This wall closes the front of a rover's frame, 384 mm wide and 284 mm high, against snow. Sensors and an arm mount on it. 5 a year.

Positions are (x from the centreline, height above ground), in mm.

- Frame, M4, with non-setting sealant in the seam: (±80, 87 and 323), (±168, 160 and 250), (±149, 106 and 304).
- A 4 mm tapped plate behind it, held by this wall alone and not by the frame, M4: (±129, 138), (±127, 262), (±34, 140).
- Fittings, M4 into that plate: (−137 and −87, 286), (71.5 and 114.5, 266), (80, 146 and 220), (±48 and ±118, 120), (±35, 117), (±37, 200 and 243).
- Sealing bushes for 8 mm holes: (−112, 282), (93, 250), (80, 183), (±83, 120), (0, 115), (0, 205).
- Grommet for a 16 mm hole: (−39, 295).
- Each corner cap covers an L, 52 mm along both edges and 32 mm wide.

The tapped plate behind spreads the pull of the arm and sensors, but only this sheet holds it, so the sheet carries that pull on to the frame. Take 10 N m from the arm, whose servos give 3.1 N m at most. Over the 236 mm between the upper and lower frame screws that is 42 N. On the 61 mm from the plate's upper screws to the frame's, it bends a strip 100 mm wide and 2 mm thick, with a section modulus of 67 mm³, to 42 × 61 / 67 = 38 MPa. 5052-H32 yields at about 160 MPa, so 2 mm is enough, and the aluminium resists wet snow.

The outline is 352 × 252 mm, which stops 16 mm inside the frame's edges and still covers every frame screw. The corners are notched round the caps with a gap of 1.5 mm, so that sheet and caps can be fitted separately without fouling.

All 34 screw holes are 4.5 mm for M4, which forgives small errors between frame, sheet and backing plate. The holes for bushes and grommet are cut to their nominal sizes, because the rubber seals on those edges. Everything is a flat profile, so one laser program makes it complete, and a new set of sensors needs only new drawings of this sheet and the plate behind it.

The model, in CadQuery:

```python
"""Front plate."""

import cadquery as cq

SIDES = (-1, 1)
CLEAR = {2.2: 2.5, 2.9: 3.2, 3: 3.4, 4: 4.5, 5: 5.5, 6: 6.6, 8: 9}  # clearance hole for each screw
LOOM_HOLE = 16
HALF_W = 192
HALF_H = 142
MID_Z = 205
SHEET = 2
INSET = 16
SEAM = 24
NOTCH_GAP = 1.5
CAP_T = 3
CAP_REACH = 52
CAP_END_LEG = 32
CORNER_SCREW = 43
POST_END_SCREW = 45
END_WALL_SCREW = 80
TALL_AT = (-112, 335.5)
TALL_EAR = (25, -49.5)
SMALL_AT = (93, 266)
SMALL_EAR = (21.5, 0)
WIRE_HOLE = 8
UPRIGHT_AT = (80, 183)
UPRIGHT_EAR = 37
RANGER_AT = (83, 120)
RANGER_EAR = 35
WEDGE_Z = 117
ARM_WAY = (-39, 295)
BACKING_SCREWS = [(s * x, z) for s in SIDES for x, z in ((129, 138), (127, 262), (34, 140))]
BASE_Z = 227
BASE_EAR_X = 37
BASE_EAR_Z = -27
HEAD_EAR_Z = 16
BASE_WIRE_Z = -22


def four(x, y):
    """The four corners of a centred pattern."""
    return [(a * x, b * y) for a in SIDES for b in SIDES]


def cap_face(leg, gap=0):
    """The L of a corner cap, from the frame's corner."""
    reach, leg = CAP_REACH + gap, leg + gap
    return [(-CAP_T, -CAP_T), (reach, -CAP_T), (reach, leg), (leg, leg), (leg, reach), (-CAP_T, reach)]


def raised(points, by=MID_Z):
    return [(u, v + by) for u, v in points]


END_SCREWS = raised([*four(END_WALL_SCREW, HALF_H - SEAM), *four(HALF_W - SEAM, POST_END_SCREW)])
END_CORNER_SCREWS = raised(four(HALF_W - CORNER_SCREW, HALF_H - CORNER_SCREW))
EAR_SCREWS = [
    *((TALL_AT[0] + s * TALL_EAR[0], TALL_AT[1] + TALL_EAR[1]) for s in SIDES),
    *((SMALL_AT[0] + s * SMALL_EAR[0], SMALL_AT[1]) for s in SIDES),
    *((UPRIGHT_AT[0], UPRIGHT_AT[1] + s * UPRIGHT_EAR) for s in SIDES),
    *((a * RANGER_AT[0] + s * RANGER_EAR, RANGER_AT[1]) for a in SIDES for s in SIDES),
    *((s * RANGER_EAR, WEDGE_Z) for s in SIDES),
    *((s * BASE_EAR_X, BASE_Z + z) for z in (BASE_EAR_Z, HEAD_EAR_Z) for s in SIDES),
]
FRONT_WIRES = {"radio": (TALL_AT[0], TALL_AT[1] + TALL_EAR[1] - 4), "inertial": (SMALL_AT[0], SMALL_AT[1] - 16), "upright": UPRIGHT_AT,
               "right": (-RANGER_AT[0], RANGER_AT[1]), "left": RANGER_AT, "ground": (0, WEDGE_Z - 2), "base": (0, BASE_Z + BASE_WIRE_Z)}


def end_cover():
    """The end sheet, notched round the corner caps."""
    sheet = cq.Workplane("XY").moveTo(0, MID_Z).rect(2 * (HALF_W - INSET), 2 * (HALF_H - INSET)).extrude(SHEET)
    for a, b in four(1, 1):
        notch = raised([(a * (HALF_W - u), b * (HALF_H - v)) for u, v in cap_face(CAP_END_LEG, NOTCH_GAP)])
        sheet = sheet.cut(cq.Workplane("XY").polyline(notch).close().extrude(SHEET))
    return sheet


def make_front_plate():
    return (
        end_cover()
        .pushPoints(END_SCREWS + END_CORNER_SCREWS + EAR_SCREWS + BACKING_SCREWS)
        .circle(CLEAR[4] / 2)
        .cutThruAll()
        .pushPoints(list(FRONT_WIRES.values()))
        .circle(WIRE_HOLE / 2)
        .cutThruAll()
        .pushPoints([ARM_WAY])
        .circle(LOOM_HOLE / 2)
        .cutThruAll()
    )


result = make_front_plate()
```
